Three places in a sealed servo drive need the same soft filler for a 1.6 mm gap, so 12,000 pieces are used a year. One lies between a 14 mm square processor and a 13.5 mm square recess in the lid, one holds a film capacitor down from a similar recess, and one carries 2.7 W from the underside of a circuit board to an earthed metal pedestal of 8.1 x 9.6 mm, where it must also insulate against a 700 V bus. Heights vary with the castings and the solder, and the parts must not be pressed hard.

One size for all three places means one die and no mix-ups. The piece is a 13 mm square of soft silicone gap filler, 2 mm thick, cut from sheet on a steel-rule die.

In a 1.6 mm gap it is squeezed by 0.4 mm, or 20%. That takes up height errors and keeps contact without loading the solder joints. The 13 mm side drops into the lid's recesses with a little play.

Over the pedestal it stands out by at least 1.5 mm all round, which lengthens the path from live copper to metal. With a grade of 3 W/mK, 2.7 W through 77 mm² costs 0.0016 / (3 × 77e-6) × 2.7 = 19 K.

The model, in build123d:

```python
"""Thermal pad."""

import math
from build123d import *

SIZE = 70
HALF = SIZE / 2
LENGTH = 219
CLEAR = {3: 3.4, 4: 4.5}
WAYS = [(49, 8, 8), (124, 9, 24), (170, 8, 16)]  # x, length, width in the tray: brake, motor and encoder leads
LEAD_HOLE_D = 0.8
TRAY_X = 37
TRAY_WALL = 4.6
BOSS_D = 11
LID_GASKET_T = 1.5
LIP_W = 1.2
FRONT_SCREWS = [(45.5, -19.5), (45.5, 19.5)]
MID_SCREWS = [(154, -28), (154, 28)]
REAR_SCREWS = [(214, -30), (214, 30)]
NOTCH_X, NOTCH_Y = 209.5, 25.5
WINDOW_X = 101
WINDOW_L = 23
WINDOW_W = 38
WINDOW_RIM = 3.4
WINDOW_GASKET_T = 1.5
BOARD_T, BOARD_W, BOARD_X = 1.6, 59, 57
POWER_END_X = 172
CONTROL_END_X = 141
SPACERS = [(x, y) for x in (61, 137) for y in (-25.5, 25.5)]
POWER_SCREW = (159.5, 0)
BOARD_WINDOW = (124.5, 11, 26)
MODULE_AT = (90, 0)
MODULE_HOLES = 32
MODULE_SCREW_WAY, MODULE_PAD_W = 7.6, 17  # width of the tray's metal seat under the power module, narrower than the module to keep 4 mm from its pins
MODULE_SCREWS = [(MODULE_AT[0] + side * MODULE_HOLES / 2, MODULE_AT[1]) for side in (-1, 1)]
MODULE_PINS = ([(x, 14) for x in (16.2, 14.4, 10, 8.2, 3.8, 2)] + [(-2.8 - 1.35 * k, 14 + 2 * (k % 2)) for k in range(11)]
               + [(x, -14) for x in (-16, -13, -10, -3, 3, 9, 15)])
SWITCH = (8, 8, 0.9)
CAPACITOR_PITCH = 27.5
CAPACITOR_PINS = [(POWER_END_X - 3.5, side * CAPACITOR_PITCH / 2) for side in (-1, 1)]
FUSE_X = 152.6
FUSE_PITCH = 37
FUSE_PINS = [(FUSE_X, side * FUSE_PITCH / 2) for side in (-1, 1)]
WIRE_HOLE_D = 1.1
THERMAL_PAD_W = 13
THERMAL_PAD_T = 2
FILM_T = 0.25


def both_sides(points):
    """A closed outline from its half on +y, listed from front to rear."""
    return [(x, -y, *r) for x, y, *r in points] + points[::-1]


def corners(points):
    """For each corner (x, y[, radius]) of a closed outline: where its arc starts and ends, its centre, and whether it turns left."""
    out = []
    for before, corner, after in zip(points[-1:] + points, points, points[1:] + points[:1]):
        p, radius = complex(*corner[:2]), corner[2] if len(corner) > 2 else 0
        a, b = p - complex(*before[:2]), complex(*after[:2]) - p
        a, b = a / abs(a), b / abs(b)
        bend = math.atan2((b / a).imag, (b / a).real)
        reach = radius * math.tan(abs(bend) / 2)
        centre = p - a * reach + a * 1j * math.copysign(radius, bend)
        out.append((*[(q.real, q.imag) for q in (p - a * reach, p + b * reach, centre)], bend > 0))
    return out


def outline(points, plane=Plane.XY):
    """A sketch from corners (x, y[, radius])."""
    path = corners(list(points))
    with BuildSketch(plane) as sketch:
        with BuildLine():
            for (start, end, centre, left), following in zip(path, path[1:] + path[:1]):
                if start != end:
                    RadiusArc(start, end, math.dist(start, centre) * (-1 if left else 1))
                if math.dist(end, following[0]) > 1e-6:
                    Line(end, following[0])
        make_face()
    return sketch.sketch


def oblong(x0, x1, half, r=0):
    return both_sides([(x0, half, r), (x1, half, r)])


def way_outline(x, length, width, grow=0.0):
    return oblong(x - length / 2 - grow, x + length / 2 + grow, width / 2 + grow, 4 + grow)


def room_outline(wall, boss):
    """The inside of tray, lid or gasket: it keeps wall from the outside, and boss from the middle of each lid screw."""
    (front_x, front_y), (mid_x, mid_y), (rear_x, rear_y) = FRONT_SCREWS[1], MID_SCREWS[1], REAR_SCREWS[1]
    side, end, r = HALF - wall, LENGTH - wall, boss - 0.6
    return both_sides([(TRAY_X + wall, front_y - boss, 1.5), (front_x + boss, front_y - boss, r), (front_x + boss, front_y + boss, r), (TRAY_X + wall, front_y + boss, 1.5), (TRAY_X + wall, side, 2),
                       (mid_x - boss, side, 1.5), (mid_x - boss, mid_y - boss, r), (mid_x + boss, mid_y - boss, r), (mid_x + boss, side, 1.5),
                       (rear_x - boss - 2, side, 1.5), (rear_x - boss - 2, rear_y - boss - 2, r), (end, rear_y - boss - 2, 1.5)])


def rebate_outline(play=0.0):
    """The seat of the lid's gasket, inside the lip and clear of the rear screws."""
    inset, x, y = LIP_W + play, NOTCH_X + 1 - play, NOTCH_Y + 1 - play
    return both_sides([(TRAY_X + inset, HALF - inset, 3.3), (x, HALF - inset, 3.3), (x, y, 3), (LENGTH - inset, y, 3.3)])


BOARD_BOSSES = SPACERS + [POWER_SCREW]


def window_outline(inset=0.0, r=2):
    return oblong(WINDOW_X - WINDOW_L / 2 + inset, WINDOW_X + WINDOW_L / 2 - inset, WINDOW_W / 2 - inset, r)


def pad_outline(pad, play=0.0, r=1):
    (x, y), width, _ = pad
    return [(px, py + y, r) for px, py, r in oblong(x - width / 2 - play, x + width / 2 + play, width / 2 + play, r)]


POWER_SIDE = [(BOARD_X, BOARD_W / 2, 1), (146.5, BOARD_W / 2, 1), (146.5, 21, 2)]
POWER_NOTCH = [(POWER_END_X, 7, 1), (WAYS[2][0] - 5, 7, 2)]
POWER_OUTLINE = [*both_sides(POWER_SIDE + [(POWER_END_X, 21, 4)] + POWER_NOTCH)[:8], (POWER_END_X, BOARD_W / 2, 1), (161, BOARD_W / 2, 1), (161, 21, 2), *POWER_SIDE[::-1]]
FLATS = {
    "lid gasket": (LID_GASKET_T, rebate_outline(0.2), [room_outline(TRAY_WALL, BOSS_D / 2)], [(CLEAR[4], FRONT_SCREWS + MID_SCREWS)]),
    "window gasket": (WINDOW_GASKET_T, window_outline(0.2), [window_outline(WINDOW_RIM, 1)], []),
    "thermal pad": (THERMAL_PAD_T, pad_outline(((0, 0), THERMAL_PAD_W, 0)), [], []),
    "switch pad": (THERMAL_PAD_T, pad_outline(((0, 0), SWITCH[0], 0)), [], []),
    "insulating sheet": (FILM_T, both_sides([(112, MODULE_PAD_W / 2 + 0.5, 1), (69, MODULE_PAD_W / 2 + 0.5, 1), (69, 20, 1), (143, 20, 1), (143, 10, 1), (POWER_SCREW[0] - 6, 10, 1)]),
                         [way_outline(*WAYS[1], 1.5)], []),
    "barrier sheet": (FILM_T, both_sides([(BOARD_X, 21.5, 1), (65, 21.5, 2), (65, BOARD_W / 2, 1), (133, BOARD_W / 2, 1), (133, 21.5, 2), (CONTROL_END_X, 21.5, 1)]), [], []),
    "power board": (BOARD_T, POWER_OUTLINE, [way_outline(*BOARD_WINDOW)],
                    [(3.2, BOARD_BOSSES), (MODULE_SCREW_WAY, MODULE_SCREWS), (LEAD_HOLE_D, [(MODULE_AT[0] + x, MODULE_AT[1] + y) for x, y in MODULE_PINS]), (WIRE_HOLE_D, CAPACITOR_PINS + FUSE_PINS)]),
    "control board": (BOARD_T, oblong(BOARD_X, CONTROL_END_X, BOARD_W / 2, 1), [], [(3.2, SPACERS)]),
}
name = "thermal pad"

thickness, edge, cutouts, holes = FLATS[name]
with BuildPart() as part:
    extrude(outline(edge), thickness)
    for cutout in cutouts:
        extrude(outline(cutout), thickness, mode=Mode.SUBTRACT)
    for d, points in holes:
        with Locations(*points):
            Hole(d / 2)

result = part.part
```
